- Shaft for the toothed sector in a pressure gauge's movement.
- It runs in 2.2 mm holes in two plates, each 1 mm thick. Measured from the back plate's front face (z = 0), the front plate starts at z = 7.6.
- The sector is 1 mm thick with a 2.7 mm bore. It must sit from z = 4.87 to 5.87, square to the shaft, to line up with its pinion and link.
- The sector goes on from the front and must not slip at 1.1 N mm.
- Swing: 19.2° at most, slow, in glycol.
- End play: 0.1 to 0.3 mm. Side play: 0.03 to 0.1 mm.
- 20,000 a year.

Any wobble of the sector would show at the pointer, so everything is turned in one chucking from free-cutting brass C360.

A 4 mm collar ends at the sector's back face. It gives a shoulder 0.63 mm wide that sets the sector's height and squareness. In front of it the 2.73 mm seat is 1 mm long and grips the 2.7 mm bore by 0.03 mm. A 2.68 mm pilot lets the sector slide on straight before it starts to press.

The pilot's end also forms the front shoulder. The two shoulders are 7.4 mm apart and leave 0.2 mm of end play between the plates. The 2.15 mm pivots have 0.05 mm of play in their holes, reach 0.5 mm beyond each plate and are chamfered by 0.3 mm for easy entry. The whole shaft is 10.6 mm long.

The model, in FreeCAD:

```python
"""Arbor. Here z = 0 is its back end, 1.5 mm behind the back plate's front face."""

import FreeCAD as App
import Part
from FreeCAD import Vector

CASE_T = 0.6
RECESS = 3
BLOCK_H = 26
STEM_Z = CASE_T + RECESS + BLOCK_H / 2
DIAL_Z = STEM_Z + BLOCK_H / 2
LEDGE = 3.6
TUBE_Z = 5.3
COIL_A = 875
PITCH = 7.6
TIP_Z = TUBE_Z + PITCH * COIL_A / 360
SECTOR_T = 1
PLATE_T = 1
PILLAR_L = 7.6
PIVOT_D = 2.15
END_PLAY = 0.2
TIGHT = 0.03
PILOT_PLAY = 0.02
SHAFT_EDGE = 0.3
SEAT_D = 2.7
ARBOR_D = 4
FRONT_Z = DIAL_Z - LEDGE
BACK_Z = FRONT_Z - PILLAR_L
SECTOR_Z = TIP_Z - SECTOR_T / 2
SHAFT_Z = BACK_Z - PLATE_T - 0.5
ARBOR_STEPS = [(d, z - SHAFT_Z) for d, z in (
    (PIVOT_D, BACK_Z + END_PLAY / 2), (ARBOR_D, SECTOR_Z), (SEAT_D + TIGHT, SECTOR_Z + SECTOR_T),
    (SEAT_D - PILOT_PLAY, FRONT_Z - END_PLAY / 2), (PIVOT_D, FRONT_Z + PLATE_T + 0.5))]
steps = ARBOR_STEPS
edge = SHAFT_EDGE

cylinders = []
for (d, top), (_, bottom) in zip(steps, [(0, 0)] + steps):
    cylinders.append(Part.makeCylinder(d / 2, top - bottom, Vector(0, 0, bottom)))
pin = cylinders[0].multiFuse(cylinders[1:]).removeSplitter()

rims = sorted((e for e in pin.Edges if isinstance(e.Curve, Part.Circle)),
              key=lambda e: e.CenterOfMass.z)
pin = pin.makeChamfer(edge, [rims[0], rims[-1]])

result = pin
Part.show(result)
```
